Lid for a small mixing vessel between two acid pumps. Datum: the vessel's axis at its top rim, z up.

- The vessel is PTFE, 48 mm across, with a 20 mm bore. Its mouth is tapped M24 x 1.5, 12 mm deep.
- Three 3.2 mm tubes must open into the bore: acid in, nitrogen in, and a vent. The vent tube rises straight to a sensor 8 mm to the left of the axis; the other two may come in anywhere.
- The tubes use 1/4-28 UNF fittings with 7.5 mm hexagon heads. Each ferrule seals on a flat floor 8 mm down.
- The vessel is vented, so it sees 10 kPa at most.
- Concentrated sulfuric and nitric acid at room temperature.
- Removed by hand for cleaning.
- 60 a year.

Three fittings have to fit over a 20 mm bore, and that sets the layout. I put all three ports on an 8 mm radius, 120° apart, with one on the left under the sensor. Their 3 mm passages then end 0.5 mm inside the bore's edge, and the fittings' centres are 13.9 mm apart, which leaves about 5 mm between hexagon corners.

The head is 35 mm across, for the fingers, and 12 mm high. The ports are 8 mm deep with a flat floor, so 4 mm of head stays under each ferrule. Below it is a 9 mm M24 x 1.5 stub, with a 2.5 mm relief so that the head's face comes down flat on the vessel's rim. At 10 kPa that face is seal enough.

PTFE resists both acids. The cap is turned and threaded from rod, and the ports are cut on the mill.

The thread decides where the cap stops. If the ports were cut without regard to it, the nearest could stand up to 60° from the left with the head tight on the rim, which is 8 mm off the sensor's line, and the vent tube could not rise straight. So before the ports are cut, each cap is screwed home by hand on its own vessel and marked on the left. The vent port is milled at that mark and the other two are set out from it. Cap and vessel stay together as a pair, and a spare is supplied as a pair too.

The model, in build123d:

```python
"""Vessel cap."""

import math
from build123d import *

RELIEF_W, RELIEF_DEEP = 2.5, 1.1  # behind a thread of 1.5 pitch
PORT_D = 6.35
PORT_CORE = 5.5
PORT_DEEP = 6.5
PORT_FLOOR = 8
PASSAGE_D = 3
VESSEL_THREAD = 24
VESSEL_CAP_D, VESSEL_CAP_H, VESSEL_STUB, VESSEL_PORT_R = 35, 12, 9, 8
VESSEL_PORTS = [(VESSEL_PORT_R * math.cos(math.radians(a)), VESSEL_PORT_R * math.sin(math.radians(a))) for a in (180, 60, 300)]  # to the detector, from the dosing pump, nitrogen
LOW = (Align.CENTER, Align.CENTER, Align.MIN)
HIGH = (Align.CENTER, Align.CENTER, Align.MAX)


def bore(places, d, depth):
    with Locations(*places):
        Cylinder(d / 2, depth, align=HIGH, mode=Mode.SUBTRACT)


def port(places):
    bore(places, PORT_D, PORT_DEEP)
    bore(places, PORT_CORE, PORT_FLOOR)


with BuildPart() as part:
    Cylinder(VESSEL_CAP_D / 2, VESSEL_CAP_H, align=LOW)
    Cylinder(VESSEL_THREAD / 2 - RELIEF_DEEP, RELIEF_W, align=HIGH)
    with Locations((0, 0, -RELIEF_W)):
        Cylinder(VESSEL_THREAD / 2, VESSEL_STUB - RELIEF_W, align=HIGH)  # M24 x 1.5
    chamfer([part.edges().sort_by(Axis.Z)[k] for k in (0, -1)], 1)
    port([(*p, VESSEL_CAP_H) for p in VESSEL_PORTS])  # the first at the mark made on the left with the cap home on its own vessel
    bore([(*p, VESSEL_CAP_H) for p in VESSEL_PORTS], PASSAGE_D, VESSEL_CAP_H + VESSEL_STUB)

result = part.part
```
